- Turns a motor's rotation into a 3 mm stroke in a knife head, at 2,000 rpm.
- Its axis crosses the tool axis at right angles. Distances run along it from the tool axis.
- Follower: 625 ball bearing (5 x 16 x 5, inner ring 8.5 across) at 5.7–10.7, 1.5 mm off the axis. It must not slip off.
- The shaft that it drives has a 7 mm core on the tool axis.
- Support: double-row 3801 bearing (12 x 21 x 7, inner ring 14.7 across) at 12.2–19.2.
- Drive: a plastic disc, 15 mm across and 2.8 thick, between 20 and 23, with 3 mm slots, full width in to 4 mm from the axis. The disc floats 0.3 mm.
- Load: 200 N across the follower, 0.26 N m from the disc.
- Quantity: 300 a year.

One solid piece carries both bearings, so there is no joint to work loose. It is 42CrMo4, turned on two centres 1.5 mm apart, with the 12 mm seat and the 5 mm pin ground for a press fit.

The pin is short. 200 N acts 2.5 mm from its root: 500 N mm / 12.3 mm³ = 41 MPa. A 6.2 mm shoulder, 1 mm long, touches only the follower's inner ring. Its far side is 4.6 mm from the main axis, inside the support bearing's 6 mm bore radius, so that bearing slides on over the pin.

The support bearing stops against a 14.5 mm flange. An E-clip groove holds the follower, and the pin ends 0.45 mm clear of the driven shaft's core.

Two milled dogs, 2.6 mm long, enter the disc and begin 4.3 mm from the axis, which leaves the 0.3 mm of float. At 0.26 N m they press on the plastic with about 3.5 MPa.

CAD program (FreeCAD, mm):

```python
"""Eccentric. Dogs, bearing seat and offset pin. Origin: the foot of the dogs, 20 mm from the tool axis; Z runs toward that axis."""

import FreeCAD as App
import Part
from FreeCAD import Vector

LEAD_IN = 0.3
THROW = 1.5  # half of the 3 mm stroke
FOLLOWER = (5, 16, 5, 8.5)  # 625
SUPPORT = (12, 21, 7, 14.7)  # 3801; its two rows take the follower's load and its tilt
BEARING_PRESS = 0.006  # k5
ABUTMENT_L, SEAT_L, SHOULDER_D, SHOULDER_L = 0.8, 7.5, 6.2, 1
CLIP_GROOVE_D = 3.2
CLIP_GROOVE_W = 0.65
CLIP_EDGE = 1.1
PIN_START = ABUTMENT_L + SEAT_L + SHOULDER_L
CLIP_START = PIN_START + FOLLOWER[2]
CLIP_END = CLIP_START + CLIP_GROOVE_W
PIN_END = CLIP_END + CLIP_EDGE
HUB_D = 14.5
DOG_W, DOG_L, DOG_IN, DOG_PLAY = 3, 2.6, 4.3, 0.03


def turned(points):
    """Revolves an outline of (radius, z) about Z."""
    outline = Part.makePolygon([Vector(r, 0, z) for r, z in points + points[:1]])
    return Part.Face(outline).revolve(Vector(0, 0, 0), Vector(0, 0, 1), 360)


def dogs():
    """Two dogs for the drive disc, on the Y axis under z = 0. Their outer ends run past the hub."""
    w, e = (DOG_W - DOG_PLAY) / 2, LEAD_IN
    points = [(-w, 0), (-w, e - DOG_L), (e - w, -DOG_L), (w - e, -DOG_L), (w, e - DOG_L), (w, 0)]
    outline = Part.makePolygon([Vector(x, -HUB_D, z) for x, z in points + points[:1]])
    bar = Part.Face(outline).extrude(Vector(0, 2 * HUB_D, 0))
    return bar.cut(Part.makeBox(DOG_W, 2 * DOG_IN, DOG_L, Vector(-DOG_W / 2, -DOG_IN, -DOG_L)))


seat, pin, end, e = (SUPPORT[0] + BEARING_PRESS) / 2, (FOLLOWER[0] + BEARING_PRESS) / 2, ABUTMENT_L + SEAT_L, LEAD_IN

# The hub reaches down to the tips of the dogs, then the room around them is cut away
hub = turned([(0, -DOG_L), (HUB_D / 2, -DOG_L), (HUB_D / 2, ABUTMENT_L), (seat, ABUTMENT_L), (seat, end - e), (seat - e, end), (0, end)])
side = HUB_D + 2
room = Part.makeBox(side, side, DOG_L, Vector(-side / 2, -side / 2, -DOG_L)).cut(dogs())
hub = hub.cut(room)

# Shoulder and pin, with the clip groove
offset_pin = turned([
    (0, end),
    (SHOULDER_D / 2, end),
    (SHOULDER_D / 2, PIN_START),
    (pin, PIN_START),
    (pin, CLIP_START),
    (CLIP_GROOVE_D / 2, CLIP_START),
    (CLIP_GROOVE_D / 2, CLIP_END),
    (pin, CLIP_END),
    (pin, PIN_END - e),
    (pin - e, PIN_END),
    (0, PIN_END),
]).translated(Vector(THROW, 0, 0))

result = hub.fuse(offset_pin)
Part.show(result)
```
